The bridge beam carries the sideways axis of a dispensing machine. Datum: mid-length, mid-height, and the face that the motor's flange bears on.
- It spans 485 between two columns. Each takes four M5 screws, 44.5 above and below the middle, 4.5 ahead of and 33 behind the datum face.
- Two 12 mm rails, 410 long, 30 above and below the middle, their feet 8 ahead; M3 screws at 25 pitch.
- A 56.4 mm stepper, 56 long, 211 to the left, behind the face; screws on a 47.14 square, pilot 38.1. Its 15 mm belt runs 13 ahead.
- An idler fork 24 wide, 209 to the right, slides 5.
- The carriage's necks run 43.5 to 47.5 above and below the middle. Their lugs turn outward 47 ahead.
- The head weighs 68 N, its centre 90 ahead.
- A flat cover closes the rear, 57.5 behind. Cables run there.
- Two 4 mm dowels at each end locate the columns, 4.5 ahead: 17.5 above and below the middle at the left end, 23.5 at the right.
- The fork's two M4 lock screws sit 219 to the right, and its jack bar's two M3 screws 234.5 to the right, all 18 above and below the middle.
- An end stop at each end of the travel, 30 above the middle: M4 screws 226 and 236 from mid-length.
- A home switch at the left: M3 screws 226 from mid-length, 20.5 and 39.5 below the middle.
- A drag chain's fixed end sits on top: M3 screws 195.8 to the left, 4.5 behind and 13.5 ahead. Its cables come up through a 22 mm hole, 223 to the left and 14 behind.

Yearly need: 300.

Rails, belt and cables all run lengthwise, so the beam is an extrusion in 6063-T6, sawn to 485 mm and then milled. Its section is an H on its side: a 9 mm bed with 4 mm walls reaching 46 mm forward and 57 mm back. The front walls stop 1 mm short of the carriage's lugs and clear its necks by 1 mm. The rear room hides the motor and the cables.

The overhung head twists the beam with 68 N x 90 mm = 6.1 N m. The walls, 101 mm apart, take this as 61 N each. A wall 103 mm deep bends by 61 x 485³ / (48 x 69,000 x 364,000) = 0.006 mm, so the section needn't be closed.

The rail seats are milled 1 mm into the bed, because an extruded face isn't flat enough, and each rail lies against its seat's outer shoulder. A trough lets the belt run close to the motor's bearing. The bed's ends and bosses on the rear walls take the M5 threads.

The part in CadQuery (millimetres):

```python
"""Beam. The origin is the brief's datum; x runs to the left, y down and z ahead."""

import math
import cadquery as cq

PITCH = {3: 0.5, 4: 0.7, 5: 0.8, 6: 1, 20: 1.5}  # ISO 261 coarse; M20 is a cable gland's, EN 60423
LEAD_IN = 0.3
DOWEL_D = 4
DOWEL_L = 12
DOWEL_TIGHT = 0.02
REAMING = 0.2


def grid(xs, ys):
    return [(x, y) for x in xs for y in ys]


def both(half, middle=0):
    return (middle - half, middle + half)


MOTOR_SQUARE = 47.14
MOTOR_PILOT = 38.1
RAIL_W, RAIL_PITCH = 12, 25  # miniature profile rail, size 12
SENSOR_MOUTH = 16
BUFFER_H = 8
CHAIN_PITCH = 22
CHAIN_LINKS = 29
CHAIN_RADIUS, CHAIN_UPPER = 65, 98


def chain_end():
    """x of a drag chain's pin at its fixed end; the origin is the centre of its bend."""
    def point(s):  # s along the centre line from the moving end
        turn = min(max((s - CHAIN_UPPER) / CHAIN_RADIUS, 0), math.pi)
        return CHAIN_RADIUS * math.sin(turn) - abs(s - CHAIN_UPPER - turn * CHAIN_RADIUS), CHAIN_RADIUS * math.cos(turn)

    s, pin = 0, point(0)
    for _ in range(CHAIN_LINKS):
        for _ in range(6):
            s += CHAIN_PITCH - math.dist(point(s), pin)
        pin = point(s)
    return pin[0]


BASE_W = 485
COLUMN_D = 105
CHANNEL_W, CHANNEL_H, CHANNEL_WALL, BED_T = 105, 46, 4, 9
COVER_Z = 47.5
RAIL_Y, SEAT_Z, SEAT_W, SEAT_OVER = 30, 8, 14, 14  # the rails lie against the seats' outer shoulders
SEAT_Y = RAIL_Y + (RAIL_W - SEAT_W) / 2
TROUGH_W = 27
TROUGH_Z = 4.5
OVERTRAVEL = 2  # from each end of the stroke to its buffer
MOTOR_BORE = MOTOR_PILOT + 0.1
TRAVEL, CARRIAGE, RAIL, MOTOR, IDLER = 300, 100, 410, 211, -209
FORK_BACK = -19
FORK_W = 24
EAR_END = -1
TENSIONER_Y = 18
TENSION_TRAVEL = 5
FORK_WINDOW, FORK_PLAY, WINDOW_R = (-27, 15), 0.2, 5.5
JACK_T = 8
JACK_X = IDLER + FORK_BACK - (TENSION_TRAVEL + JACK_T) / 2
SWITCH_GAP = 10
SENSOR_X = (TRAVEL + CARRIAGE) / 2 + SWITCH_GAP + SENSOR_MOUTH
END_STOP_X = (TRAVEL + CARRIAGE) / 2 + OVERTRAVEL + BUFFER_H

PORT_Y = 46.5
PORT_Z = 5.5
BEAM_REAR = COLUMN_D - COVER_Z
BEAM_PORT_Z = -33
BEAM_DOWEL_Y = {-1: 17.5, 1: 23.5}  # the left pair lies inside the motor's screws, the right pair outside the jack bar's
CHAIN_FOOT_X = -(134 + chain_end() + 7)

M3_SPOTS = grid([JACK_X], both(TENSIONER_Y)) + grid([SENSOR_X], both(9.5, RAIL_Y))
M4_SPOTS = (grid(both(MOTOR_SQUARE / 2, MOTOR), both(MOTOR_SQUARE / 2))
            + grid([IDLER + (FORK_BACK + EAR_END) / 2], both(TENSIONER_Y))
            + [(side * (END_STOP_X + x), -RAIL_Y) for side in (-1, 1) for x in both(5, 21)])


def bore(profile):
    """A cutter along x, from its depths and radii."""
    return cq.Workplane("XY").polyline([(0, 0)] + profile).close().revolve(360, (0, 0, 0), (1, 0, 0))


def dowel_hole():
    """A dowel is pressed in by half its length; the hole is drilled 0.5 deeper than it is reamed."""
    ream, drill, depth = (DOWEL_D - DOWEL_TIGHT) / 2, (DOWEL_D - REAMING) / 2, DOWEL_L / 2
    return bore([(0, ream + LEAD_IN), (LEAD_IN, ream), (depth, ream), (depth, drill),
                 (depth + 0.5, drill), (depth + 0.5 + 0.6 * drill, 0)])


def tapped_hole(screw, thread):
    """A blind tapped hole is drilled two pitches deeper than its thread, which stands at its major diameter."""
    drill, depth = (screw - PITCH[screw]) / 2, thread + 2 * PITCH[screw]
    return bore([(0, screw / 2), (thread, screw / 2), (thread, drill), (depth, drill), (depth + 0.6 * drill, 0)])


def symmetric(half):
    return half + [(-c[0], *c[1:]) for c in reversed(half)]


# A corner's third number is its radius
WALL_OUT, WALL_IN = CHANNEL_W / 2, CHANNEL_W / 2 - CHANNEL_WALL
TROUGH_SIDE = [(TROUGH_W / 2, BED_T, 0.5), (TROUGH_W / 2, TROUGH_Z, 0.5)]
CHANNEL_SIDE = [(WALL_OUT, CHANNEL_H, 1.5), (WALL_IN, CHANNEL_H, 1.5), (WALL_IN, BED_T, 1)] + TROUGH_SIDE
REAR = [(WALL_IN, 0, 2), (WALL_IN, BEAM_PORT_Z + 5, 1), (WALL_IN - 9, BEAM_PORT_Z + 5, 3), (WALL_IN - 9, BEAM_PORT_Z - 5, 3), (WALL_IN, BEAM_PORT_Z - 5, 1), (WALL_IN, -BEAM_REAR + 0.5), (WALL_OUT, -BEAM_REAR + 0.5)]
section = symmetric(REAR + CHANNEL_SIDE)

body = (
    cq.Workplane("YZ", origin=(-BASE_W / 2, 0, 0))
    .polyline([c[:2] for c in section])
    .close()
    .extrude(BASE_W)
)
for y, z, *radius in section:
    if radius:
        body = body.edges(cq.selectors.NearestToPointSelector((0, y, z))).fillet(radius[0])

rail_seats = (
    cq.Workplane("XY", origin=(0, 0, SEAT_Z))
    .pushPoints([(0, -SEAT_Y), (0, SEAT_Y)])
    .slot2D(RAIL + SEAT_OVER, SEAT_W)
    .extrude(BED_T - SEAT_Z)
)
back, front = FORK_WINDOW
fork_window = (
    cq.Workplane("XY")
    .center(IDLER + (back + front) / 2, 0)
    .rect(front - back, FORK_W + FORK_PLAY)
    .extrude(BED_T)
    .edges("|Z")
    .fillet(WINDOW_R)
)
motor_bore = cq.Workplane("XY").center(MOTOR, 0).circle(MOTOR_BORE / 2).extrude(BED_T)
body = body.cut(rail_seats).cut(fork_window).cut(motor_bore)

# Threads for rails, motor, tensioner, home switch and end stops
rail_threads = (
    cq.Workplane("XY")
    .rarray(RAIL_PITCH, 2 * RAIL_Y, (RAIL - 10) // RAIL_PITCH + 1, 2)
    .circle(3 / 2)
    .extrude(SEAT_Z)
)
m3_threads = cq.Workplane("XY").pushPoints(M3_SPOTS).circle(3 / 2).extrude(BED_T)
m4_threads = cq.Workplane("XY").pushPoints(M4_SPOTS).circle(4 / 2).extrude(BED_T)
body = body.cut(rail_threads).cut(m3_threads).cut(m4_threads)

# The drag chain's foot, and the way up to the drag chain
wall = cq.Workplane("XZ", origin=(0, -WALL_IN, 0))
chain_threads = wall.pushPoints(grid([CHAIN_FOOT_X], both(9, BED_T / 2))).circle(3 / 2).extrude(CHANNEL_WALL)
beam_way = wall.pushPoints([(223, -14)]).circle(22 / 2).extrude(CHANNEL_WALL)
body = body.cut(chain_threads).cut(beam_way)

# Dowels and M5 screws of the columns, at both ends
for hand in (-1, 1):
    turn = 0 if hand == 1 else 180
    dowel = dowel_hole().rotate((0, 0, 0), (0, 0, 1), turn)
    bolt = tapped_hole(5, 13).rotate((0, 0, 0), (0, 0, 1), turn)
    for y in both(BEAM_DOWEL_Y[hand]):
        body = body.cut(dowel.translate((-hand * BASE_W / 2, y, BED_T / 2)))
    for y, z in grid(both(PORT_Y - 2), (PORT_Z - 1, BEAM_PORT_Z)):
        body = body.cut(bolt.translate((-hand * BASE_W / 2, y, z)))

result = body
```
